Each arm of an unpowered display drone holds one axle with a propeller at either end, and ends in a pod that looks like a motor housing.

- Datum: the axle's line at mid-height; the hub lies inward.
- Axle: 6 mm round from 10.5 mm below the datum to 16.45 mm above it, 4.9 mm below that down to -16.45, then 3.95 mm journals out to ±28.95. It is glued in.
- Propeller hubs: 7 mm necks reach in to ±16.7 mm; their flanges start at ±25.5 mm.
- Socket: 18.5 mm round with level flats 15.5 mm apart, axis 1.6 mm below the datum, from 148.5 to 178.5 mm inward. An M3 screw enters from above at 167 mm.
- The seat just outside the socket is 30.6 mm round.
- Load: 20 N down on the pod.
- Printer bed: 250 x 210 mm.
- Twenty a year, indoors.

The press on the pod bends the arm most at the socket: 20 N x 148.5 mm = 3.0 N m. So the arm is printed lying in PLA, with its layers running lengthwise. At 196.5 mm long it fits the bed, and pod and arm are one piece.

The arm tapers from 30 mm at its shoulder to 22.5 mm and flows into a 30 mm barrel with an 8 mm blend. It is hollow, with an eight-sided room whose roof slopes up to a flat about 10 mm wide at most, which the printer bridges without support. The wall is 1.2 mm at the corners and thicker between them.

The spigot is 18 mm with two flats, so the pod cannot twist. An insert in its upper flat takes the screw that draws it up against the socket's roof. The two axle seats are drilled in line in one jig, and the axle's step stands on the pod's floor. An 8 mm well at each end gives the propeller's neck 0.5 mm of room all round.

The part in CadQuery (millimetres):

```python
"""Arm."""

import cadquery as cq

INSERT_D = 4
INSERT_HOLE = 8.5
LEAD_IN = 0.4
SLIP = 0.1
WALL = 1.2
ARM_ROOT_D, ARM_TIP_D, ARM_SHOULDER, ARM_DROP = 30, 22.5, 148.5, 1.6
SPIGOT_D = 18
SPIGOT_END = 178
SPIGOT_FLAT = 7.5
ARM_SCREW_AT = 167
SPIGOT_TOP = SPIGOT_FLAT - ARM_DROP
ARM_BULKHEAD = 5
POD_D, POD_END_D, POD_HEIGHT, POD_BOSS_D, POD_BOSS = 30, 21.5, 44, 13, 2.5
POD_ROOM = [(0, -10.5), (5.5, -10.5), (5.5, -19), (10.3, -19), (13.4, -5), (13.4, 1), (3.4, 11), (0, 11)]
PAD_R, PAD_WIDTH, PAD_HEIGHT, PAD_EDGE, POD_BLEND = 18.5, 13, 23, 2.5, 8
PROP_HUB_T = 3.2
PROP_LIFT = 1
POD_END = POD_HEIGHT / 2 + POD_BOSS
PROP_Z = POD_END + PROP_LIFT + PROP_HUB_T / 2
PROP_BEARING = 12
PROP_NECK_D = 7
PROP_FLOAT = 0.5
PROP_GAP = 0.5
AXLE_D = 6
AXLE_FOOT_HOLE = 5
AXLE_END = PROP_Z + (PROP_HUB_T + PROP_FLOAT) / 2
AXLE_SHOULDER = AXLE_END - PROP_BEARING - PROP_FLOAT


def bore(at, way, d, depth):
    """A round hole (or, added, a boss) from a point along a direction."""
    return cq.Workplane(cq.Plane(origin=at, normal=way)).circle(d / 2).extrude(depth)


def lead_in(at, way, d):
    """The chamfer at the mouth of a hole."""
    return cq.Workplane(obj=cq.Solid.makeCone(d / 2 + LEAD_IN, d / 2, LEAD_IN, cq.Vector(*at), cq.Vector(*way)))


def socket(at, way, d, depth):
    """A round hole with a lead-in."""
    return bore(at, way, d, depth).union(lead_in(at, way, d))


# the pod: a barrel with a boss at each end
pod = (
    cq.Workplane("XZ")
    .moveTo(0, -POD_END)
    .lineTo(POD_BOSS_D / 2, -POD_END)
    .lineTo(POD_BOSS_D / 2 + 1, -(POD_HEIGHT / 2 + 1))
    .lineTo(POD_END_D / 2, -POD_HEIGHT / 2)
    .threePointArc((POD_D / 2, 0), (POD_END_D / 2, POD_HEIGHT / 2))
    .lineTo(POD_BOSS_D / 2 + 1, POD_HEIGHT / 2 + 1)
    .lineTo(POD_BOSS_D / 2, POD_END)
    .lineTo(0, POD_END)
    .close()
    .revolve(360, (0, 0), (0, 1))
)

# the tapered arm, which flows into the pod
taper = (
    cq.Workplane("XZ", origin=(0, 0, -ARM_DROP))
    .polyline([
        (0, 0),
        (0, ARM_TIP_D / 2),
        (-ARM_SHOULDER, ARM_ROOT_D / 2),
        (-ARM_SHOULDER, SPIGOT_D / 2),
        (1 - SPIGOT_END, SPIGOT_D / 2),
        (-SPIGOT_END, SPIGOT_D / 2 - 1),
        (-SPIGOT_END, 0),
    ])
    .close()
    .revolve(360, (0, 0), (1, 0))
)
arm = (
    pod.union(taper)
    .edges(cq.selectors.BoxSelector((-20, -20, -20), (-1, 20, 20), boundingbox=True))
    .fillet(POD_BLEND)
)

# three pads
pad = (
    cq.Workplane("XZ")
    .moveTo(PAD_R - 1.2, -PAD_HEIGHT / 2)
    .threePointArc((PAD_R, 0), (PAD_R - 1.2, PAD_HEIGHT / 2))
    .lineTo(8, PAD_HEIGHT / 2)
    .lineTo(8, -PAD_HEIGHT / 2)
    .close()
    .revolve(360, (0, 0), (0, 1))
    .intersect(cq.Workplane("XY").box(2 * PAD_R, PAD_WIDTH, 2 * PAD_HEIGHT, centered=(False, True, True)))
    .faces(">X")
    .edges()
    .fillet(PAD_EDGE)
)
for angle in (-90, 0, 90):
    arm = arm.union(pad.rotate((0, 0, 0), (0, 0, 1), angle))

# arm and pod are hollow, with roofs that print without support
x1, x2 = ARM_BULKHEAD - ARM_SHOULDER, -POD_D / 2
d1, d2 = [ARM_TIP_D - (ARM_ROOT_D - ARM_TIP_D) * x / ARM_SHOULDER for x in (x1, x2)]
arm = arm.cut(
    cq.Workplane("YZ", origin=(x1, 0, -ARM_DROP))
    .transformed(rotate=(0, 0, 22.5))
    .polygon(8, d1 - 2 * WALL)
    .workplane(offset=x2 - x1)
    .polygon(8, d2 - 2 * WALL)
    .loft()
)
arm = arm.cut(cq.Workplane("XZ").polyline(POD_ROOM).close().revolve(360, (0, 0), (0, 1)))

# key flats, wells for the propellers' hubs, the axle's two seats and the insert for the cross screw
for s in (1, -1):
    arm = arm.cut(
        cq.Workplane("XY")
        .box(SPIGOT_END, SPIGOT_D, 10)
        .translate((-ARM_SHOULDER - SPIGOT_END / 2, 0, s * (SPIGOT_FLAT + 5) - ARM_DROP))
    )
    arm = arm.cut(socket((0, 0, s * POD_END), (0, 0, -s), PROP_NECK_D + 2 * PROP_GAP, POD_END - AXLE_SHOULDER + PROP_GAP))
arm = arm.cut(socket((0, 0, AXLE_SHOULDER - PROP_GAP), (0, 0, -1), AXLE_D + SLIP, AXLE_SHOULDER))
arm = arm.cut(bore((0, 0, 0), (0, 0, -1), AXLE_FOOT_HOLE, POD_END))
arm = arm.cut(socket((-ARM_SCREW_AT, 0, SPIGOT_TOP), (0, 0, -1), INSERT_D, INSERT_HOLE))

result = arm
```
